- Seals a hand-tightened screw cap on the drain of a 10 litre spray tank.
- Neck: flat end face, 34 mm outside and 24 mm inside.
- Cap: flat roof in a round recess of 41.6 mm. Between the recess and the cap's mouth, the thread narrows to 35.4 mm. Tightened by hand, it stops about 2.1 mm from the neck's face.
- An outlet passes through the middle of the cap and must stay open over the neck's full 24 mm.
- Liquid stands up to 190 mm above the joint; a pump draws from below.
- The gasket should stay in the cap when the cap comes off for cleaning.
- It meets pesticide, fertiliser and grit.
- 3,000 a year.

The pressure is tiny: 190 mm of liquid is under 2 kPa. The difficulty is a seal that closes by hand on moulded faces that aren't quite flat. A solid rubber ring would need far more force, so I use EPDM sponge, whose closed cells keep water out. EPDM stands up to fertiliser and water-based sprays, but the oily solvents in some pesticides swell it. The ring is therefore looked at whenever the cap is off, and replaced once it is swollen or soft.

At 3 mm thick it is squeezed by 30% in the 2.1 mm gap. The inside is 24 mm, level with the neck's bore, so the whole 5 mm wide face seals and nothing narrows the outlet. The outside is 41.7 mm, 0.1 mm more than the recess. Die-cut sponge varies by more than that, so some rings will sit loose, but the cap's thread is 6.3 mm narrower than the ring and keeps it in. The soft ring is folded to pass the thread. A flat ring like this is cut from sheet with a steel-rule die.

CAD program (build123d, mm):

```python
"""Drain gasket."""

from functools import cache
from build123d import *

Z = Vector(0, 0, 1)
NECK_D = 98
SEAL_T = 3
RIDGE_H = 3
THREAD_PLAY = 0.7
DRAIN_D = 34
FILLER_SEAL, DRAIN_SEAL = ((d + 2 * (RIDGE_H + THREAD_PLAY) + 0.3, d - 10) for d in (NECK_D, DRAIN_D))


def turned(profile, at=(0, 0, 0), along=Z, mode=Mode.ADD):
    """Revolves (radius, height) corners about an axis."""
    frame = Plane(tuple(at), z_dir=tuple(along))
    with BuildSketch(Plane(frame.origin, x_dir=frame.x_dir, z_dir=-frame.y_dir)) as section:
        Polygon(*profile, align=None)
    return revolve(section.sketch, Axis(frame.origin, frame.z_dir), mode=mode)


def box(x0, x1, y0, y1):
    return [(x0, y0), (x1, y0), (x1, y1), (x0, y1)]


def ring(outside, inside, height):
    with BuildPart() as part:
        turned(box(inside / 2, outside / 2, 0, height))
    return part.part


@cache
def make_drain_gasket():
    return ring(*DRAIN_SEAL, SEAL_T)


result = make_drain_gasket()
```
